Line and neutral rails run side by side behind three mains sockets, and this part has to enclose them and hold them down. From the strip's front, it seats on a flat tray 28.2 mm deep. The rails' backs lie 40.1 mm deep, and the earthed housing starts at 43.2 mm. Each rail is 7 mm wide, centred 6.7 mm off the middle, with contacts up to 8.6 mm across, and runs on through both ends. Four bosses end level with the tray, with pilots for 2.2 mm screws. From the middle socket they stand at -42.5 and 42.5 mm along and 14.5 mm to one side, and at -31.5 and 53.5 mm along and 14.5 mm to the other. Plugging in presses the rails back with about 45 N. The space is 128 mm long, and 150,000 are needed a year.

The rails bear directly on this part, so it is polycarbonate V0. It is a moulded trough, 127.6 mm long and 24.8 mm wide, with 1.2 mm walls.

Two channels, 10.6 mm wide and open at the ends, take the rails and their contacts. The 1.2 mm wall between them separates the poles. The channel floors lie 40.1 mm deep, so they touch the rails' backs and take the push as a plug spreads its contacts. The outside ends at 41.3 mm, 1.9 mm short of the housing, with solid plastic between it and the rails along the trough. The trough is 0.4 mm shorter than its space, and in that gap the bare rails face the housing across 3.1 mm of air, just over the 3 mm usual for 230 V mains.

Four ears, 2 mm thick with 2.4 mm holes, sit on the bosses. With a plug in an outer socket, the nearest two screws carry roughly all of the load, up to 24 N each.

The channels run straight through and everything else faces one way, so the mould needs no slides. The walls have 0.5 degrees of draft.

CAD program (CadQuery, mm):

```python
"""Rear cover."""

import cadquery as cq

BLOCK = 128
DRAFT = 0.5
PITCH = 42.5
BOSS_Y = 14.5
BOSS_SHIFT = 11
BOSSES = [place for x in (-PITCH, PITCH) for place in ((x, -BOSS_Y), (x + BOSS_SHIFT, BOSS_Y))]
RAIL_T = 0.8
RAIL_Z = 39.3
THIN = 1.2
ROCK_GAP = 0.9
SHUTTER_Z = 26.1
POCKET_Z = SHUTTER_Z + ROCK_GAP
TRAY_BACK = POCKET_Z + THIN
TRAY_L = BLOCK - 0.4
COVER_W, COVER_Z, EAR_T = 24.8, RAIL_Z + RAIL_T, 2
SMALL_HOLE = 2.4


def make_channels():
    """The rooms of the line and the neutral rail, open at the ends."""
    width = (COVER_W - 3 * THIN) / 2
    return (
        cq.Workplane("XY", origin=(0, 0, TRAY_BACK))
        .rarray(1, width + THIN, 1, 2)
        .rect(TRAY_L + 2, width)
        .extrude(COVER_Z - TRAY_BACK, taper=DRAFT)
        .edges("|X and >Z")
        .fillet(0.4)
    )


# screw ears
ears = (
    cq.Workplane("XY", origin=(0, 0, TRAY_BACK))
    .pushPoints(BOSSES)
    .rect(8, 7)
    .extrude(EAR_T)
    .edges("|Z")
    .fillet(1.5)
    .pushPoints(BOSSES)
    .circle(SMALL_HOLE / 2)
    .cutBlind(EAR_T)
)

cover = (
    cq.Workplane("XY", origin=(0, 0, TRAY_BACK))
    .rect(TRAY_L, COVER_W)
    .extrude(COVER_Z + THIN - TRAY_BACK, taper=DRAFT)
    .union(ears)
    .cut(make_channels())
)

result = cover
```
